Two long blade horns stand either side of a toy's back, and one piece has to hold them both on the barrel between them. Children lift the toy, up to 260 g, by a horn tip.

Datum: barrel axis; x toward the tail, y sideways, z up, in mm.

- Barrel radius 6. Two bosses on it, 5.3 across, at x -10 and 2, with tops at z 9 and ribbed holes for 3 mm pegs, 3.2 deep.
- Horn blades lie between y 24 and 27 on each side, with ribbed 4 mm through holes at x -10 and 1, z 14. Their tips reach x -75.
- Side armour starts at y ±10.5. It rises to z 2.2 ahead of x 5, and to z 19 behind that.
- Another cover ends at x -19; a trigger starts at x 13.
- The toy's raised back starts at x 9.5, between y ±10.5, and rises to z 11.
- Fitted by hand from above, without tools.
- Yearly need: 60,000.

The lift by a horn tip decides how it is held. 2.6 N at x -75 puts 2.6 x 76 / 11 = 18 N on the front horn peg. On a 4 mm peg, with the load 1.5 mm from its root, that is about 4 MPa, so the pegs are safe in ABS. The weak place is the front boss: 2.6 x 77 / 12 = 17 N, plus the horn's sideways leverage, pulls at its peg, and only the ribs' grip resists. That has to be tested.

The body is a 25 x 19 mm box over the barrel, narrow enough to pass between the side armour. A cross arm 18 mm long spans out to y ±24. Its underside is at z 11.3, well above the armour there.

It is one injection-moulded shell with 1.2 mm walls, open below. The core also forms the notches over the barrel and under the arms. Two posts inside reach down to the bosses.

The model, in CadQuery:

```python
"""Horn carrier."""

from math import radians, tan
import cadquery as cq

WALL = 1.2
DRAFT, SHUT_OFF = 1.0, 3.0  # walls; the sides of notches, where the mould's halves shut on each other
PEG = 3.0
PEG_LONG = 3.0
POST = 4.0
PIN = 4.0
LINE_WIDE, LINE_DEEP = 0.6, 0.3  # panel lines


def contour(outline, z, by):
    """The corners of a rectangle (x0, y0, x1, y1) at height z, its sides (front, right, back, left) moved inward."""
    x0, y0, x1, y1 = outline
    front, right, back, left = by
    x0, y0, x1, y1 = x0 + left, y0 + front, x1 - right, y1 - back
    return [cq.Vector(x, y, z) for x, y in ((x0, y0), (x1, y0), (x1, y1), (x0, y1))]


def ruled(*contours):
    """The solid with plane faces through contours."""
    polygons = [contours[0], contours[-1]]
    for low, high in zip(contours, contours[1:]):
        polygons += [[low[i - 1], low[i], high[i], high[i - 1]] for i in range(4)]
    faces = [cq.Face.makeFromWires(cq.Wire.makePolygon(p, close=True)) for p in polygons]
    return cq.Workplane(obj=cq.Solid.makeSolid(cq.Shell.makeShell(faces)))


def drafted(outline, z0, z1, edge=(0, 0, 0, 0), rise=0, by=0.0, draft=DRAFT):
    """An outline drawn from z0 to z1 with draft, its top edge bevelled by edge (one for each side) over the height rise."""
    way, lean, height = 1 if z1 > z0 else -1, tan(radians(draft)), abs(z1 - z0)
    rings = [
        contour(outline, z0, [by] * 4),
        contour(outline, z1 - way * rise, [by + lean * (height - rise)] * 4),
    ]
    if rise:
        rings.append(contour(outline, z1, [by + lean * height + e for e in edge]))
    return ruled(*rings)


def notch(outline, rim, roof):
    """A notch in a shell's rim: its outline holds at the roof, and widens toward the rim."""
    return drafted(outline, roof, rim, draft=-SHUT_OFF)


def skin(tiers, rim, wall=0.0):
    """The body of a shell from its tiers (outline, top, bevel, rise), standing on rim; with wall, the room inside it."""
    body = cq.Workplane()
    for outline, top, edge, rise in tiers:
        tier = drafted(outline, rim - 2 * wall, top - wall, edge, rise, wall - 2 * wall * tan(radians(DRAFT)))
        body = body.union(tier) if body.vals() and isinstance(body.val(), cq.Shape) else tier
    return body


BARREL_Z = 85.5
BARREL_R = 6.0
CARRIER_PEGS = (-10, 2)
SADDLE_Z = 9
BLADE_MID = 25.5
BLADE_HALF = 1.5
BLADE_PEGS = [(-10, 99.5), (1, 99.5)]
CARRIER_RIM, CARRIER_ARM, CARRIER_TOP = 1.5, 11.3, 17
CARRIER_TIERS = [
    ((-16.5, -9.5, 8.5, 9.5), CARRIER_TOP - 1.5, [2, 1.5, 2, 5], 5),
    ((-13, BLADE_HALF - BLADE_MID - 0.2, 5, BLADE_MID - BLADE_HALF + 0.2), CARRIER_TOP, [0, 1, 0, 1], 1),
]

reach = BLADE_MID - BLADE_HALF
carrier = skin(CARRIER_TIERS, CARRIER_RIM).cut(skin(CARRIER_TIERS, CARRIER_RIM, WALL))

# Under both arms, and over the barrel.
arm = notch((-13.1, 10.1, 5.1, 30), CARRIER_RIM - 0.1, CARRIER_ARM)
barrel = notch((-18, -BARREL_R - 0.1, 10, BARREL_R + 0.1), CARRIER_RIM - 0.1, BARREL_R + 0.3)
carrier = carrier.cut(arm).cut(arm.mirror("XZ")).cut(barrel)

# Pegs for the blades, with their lead-in
blade_pegs = (
    cq.Workplane("XZ", origin=(0, -(reach - 0.5), 0))
    .pushPoints([(x, z - BARREL_Z) for x, z in BLADE_PEGS])
    .circle(PIN / 2)
    .extrude(2 * BLADE_HALF + 0.3)
    .faces("<Y")
    .edges()
    .chamfer(0.3)
)
carrier = carrier.union(blade_pegs).union(blade_pegs.mirror("XZ"))

# Panel lines
for k in range(5):
    x = -9 + 2.5 * k
    line = (x - LINE_WIDE / 2, -7, x + LINE_WIDE / 2, 7)
    carrier = carrier.cut(drafted(line, CARRIER_TOP + 0.1, CARRIER_TOP - LINE_DEEP, draft=3))

# Posts down to the saddle, where the other piece lands, each ending in a peg
root = CARRIER_TOP - 1
post_r, post_long = (POST + 0.2) / 2, root - SADDLE_Z
for x in CARRIER_PEGS:
    post = cq.Solid.makeCone(
        post_r,
        post_r - post_long * tan(radians(0.6)),
        post_long,
        cq.Vector(x, 0, root),
        cq.Vector(0, 0, -1),
    )
    peg = (
        cq.Workplane("XY", origin=(x, 0, SADDLE_Z))
        .circle(PEG / 2)
        .extrude(-PEG_LONG)
        .faces("<Z")
        .edges()
        .chamfer(0.3)
    )
    carrier = carrier.union(cq.Workplane(obj=post)).union(peg)

result = carrier
```
